- Keeps four spray nozzles in sight on the push handle of a pressure washer, and braces the handle's two legs.
- Datum: midway between the legs, on the line through their axes; x right, y up, z forward.
- Legs: upright 22 mm tubes at x = ±120, coated. Each has a 6.5 mm hole running front to back at y = 0, and is straight up to y = 40.
- Nozzles: 27 mm collars, pulled out by fingers. Each sits in a rubber grommet made for a 16 mm hole in a 3 mm wall, and its stem reaches 17 mm behind that wall's front.
- A gun holster bears on the part's left end at x = -134.5. Its two screws enter the left tube sideways at y = ±20, z = 0.
- It is fitted from the front, outdoors. 60,000 a year.

Fingers set the spacing. At 40 mm pitch the 27 mm collars leave 13 mm between them. The four 16 mm holes lie in a face 3 mm thick, as the grommets need.

The part is a PP shell, open at the back and moulded with one straight pull. Everything that meets the legs opens rearward for that reason. The tube seats are half rounds of 22.3 mm, so the rack slides on from the front, and the holster's screws pass through 4.6 mm slots in the end wall. No slides are needed.

The middle face lies just 3 mm ahead of the tube axes, so the nozzles sit back between the legs. The end blocks come forward to 14 mm, which puts about 3 mm of plastic in front of each tube under an M6 screw's head. They are 76 mm high, within the tubes' straight run, and steady the legs against twisting. The front also has shallow recesses and grooves.

The model, in FreeCAD:

```python
"""Nozzle rack."""

import FreeCAD as App
import Part
from FreeCAD import Vector
from math import cos, radians, tan

WALL = 3
DRAFT = 0.6
TUBE_D = 22
UPPER_X = 120
RACK_HALF = 134.5
RACK_FACE = 3
NOZZLE_PITCH = 40
NOZZLE_UP = 18
HOLSTER_SCREW = 20
SIDES = (1, -1)


def inset_points(outline, z, inset):
    """Moves the sides of a convex, counterclockwise polygon inwards."""
    corners = [Vector(x, y, 0) for x, y in outline]
    points = []
    for i, p in enumerate(corners):
        before = (p - corners[i - 1]).normalize()
        after = (corners[(i + 1) % len(corners)] - p).normalize()
        n1 = Vector(-before.y, before.x, 0)
        n2 = Vector(-after.y, after.x, 0)
        points.append(p + (n1 + n2) * (inset / (1 + n1.dot(n2))) + Vector(0, 0, z))
    return points


def round_wire(points, radius):
    """Closed wire through the points, with round corners."""
    arcs = []
    for i, p in enumerate(points):
        before = (p - points[i - 1]).normalize()
        after = (points[(i + 1) % len(points)] - p).normalize()
        half = before.getAngle(after) / 2
        reach = radius * tan(half)
        inward = (after - before).normalize()
        middle = p + inward * (radius / cos(half) - radius)
        arcs.append(Part.Arc(p - before * reach, middle, p + after * reach))
    edges = []
    for i, arc in enumerate(arcs):
        following = arcs[(i + 1) % len(arcs)]
        edges.append(arc.toShape())
        edges.append(Part.LineSegment(arc.EndPoint, following.StartPoint).toShape())
    return Part.Wire(edges)


def pad(outline, z0, z1, corner=0, taper=DRAFT, inset=0):
    """Extrudes a polygon with round corners from z0 to z1, with draft."""
    height = abs(z1 - z0)
    shrink = height * tan(radians(taper))
    start = inset_points(outline, z0, inset)
    end = inset_points(outline, z1, inset + shrink)
    if corner:
        return Part.makeLoft([round_wire(start, corner), round_wire(end, corner - shrink)], True, True)
    faces = [Part.Face(Part.makePolygon(points + [points[0]])) for points in (start, end)]
    for i in range(len(start)):
        side = [start[i - 1], start[i], end[i], end[i - 1], start[i - 1]]
        faces.append(Part.Face(Part.makePolygon(side)))
    return Part.Solid(Part.Shell(faces))


def oblong(width, height, x=0, y=0):
    return [(x - width / 2, y - height / 2), (x + width / 2, y - height / 2), (x + width / 2, y + height / 2), (x - width / 2, y + height / 2)]


def rack_form(inset):
    top = TUBE_D / 2 + WALL - inset
    body = pad(oblong(2 * UPPER_X, 68), -12 - inset, 12 - inset, taper=1, inset=inset)
    end = pad(oblong(34, 76), -12 - inset, top, inset=inset)
    for s in SIDES:
        body = body.fuse(end.translated(Vector(s * (RACK_HALF - 17), 0, 0))).removeSplitter()
    # the edges along Y at the top of both ends
    edges = [
        e for e in body.Edges
        if all(abs(v.Z - top) < 1e-4 for v in e.Vertexes)
        and abs(e.Vertexes[0].X - e.Vertexes[-1].X) < 1e-4
    ]
    body = body.makeFillet(9 - inset, edges)
    return body.cut(
        pad([(-80, 50), (-80, -4), (-68, -22), (68, -22), (80, -4), (80, 50)], RACK_FACE - inset, 20, taper=-40, inset=-0.4 * inset)
    )


NOZZLE_PLACES = [((k - 1.5) * NOZZLE_PITCH, NOZZLE_UP) for k in range(4)]


def rack_notches():
    """Seats for the tubes, and room for the holster's screws."""
    r = (TUBE_D + 0.3) / 2
    foot = r + 20 * tan(radians(DRAFT))
    sides = Part.makePolygon([
        Vector(-r, -50, 0),
        Vector(-foot, -50, -20),
        Vector(foot, -50, -20),
        Vector(r, -50, 0),
    ])
    arc = Part.Arc(Vector(r, -50, 0), Vector(0, -50, r), Vector(-r, -50, 0)).toShape()
    seat = Part.Face(Part.Wire(sides.Edges + [arc])).extrude(Vector(0, 100, 0))
    notches = [seat.translated(Vector(s * UPPER_X, 0, 0)) for s in SIDES]
    for s in SIDES:
        notches.append(pad(oblong(10, 4.6, -RACK_HALF, s * HOLSTER_SCREW), 2.3, -20, taper=-DRAFT))
    return notches


rack = rack_form(0).cut(rack_form(WALL))
rack = rack.cut(pad([(-64, 1), (-62, -19), (62, -19), (64, 1)], RACK_FACE + 1, RACK_FACE - 0.7, corner=2, taper=10))
rack = rack.cut(pad(oblong(200, 2.4, 0, -31), 13, 11.2, taper=20))
for s in SIDES:
    for y, height in ((23, 10), (11, 10), (-7, 22)):
        rack = rack.cut(pad(oblong(10, height, s * 95, y), 13, 11.2, corner=1.5, taper=10))
for x, y in NOZZLE_PLACES:
    rack = rack.cut(Part.makeCylinder(16 / 2, RACK_FACE + 2, Vector(x, y, -1)))
for s in SIDES:
    rack = rack.cut(Part.makeCylinder(6.5 / 2, 15, Vector(s * UPPER_X, 0, 5)))
for notch in rack_notches():
    rack = rack.cut(notch)

result = rack.removeSplitter()
Part.show(result)
```
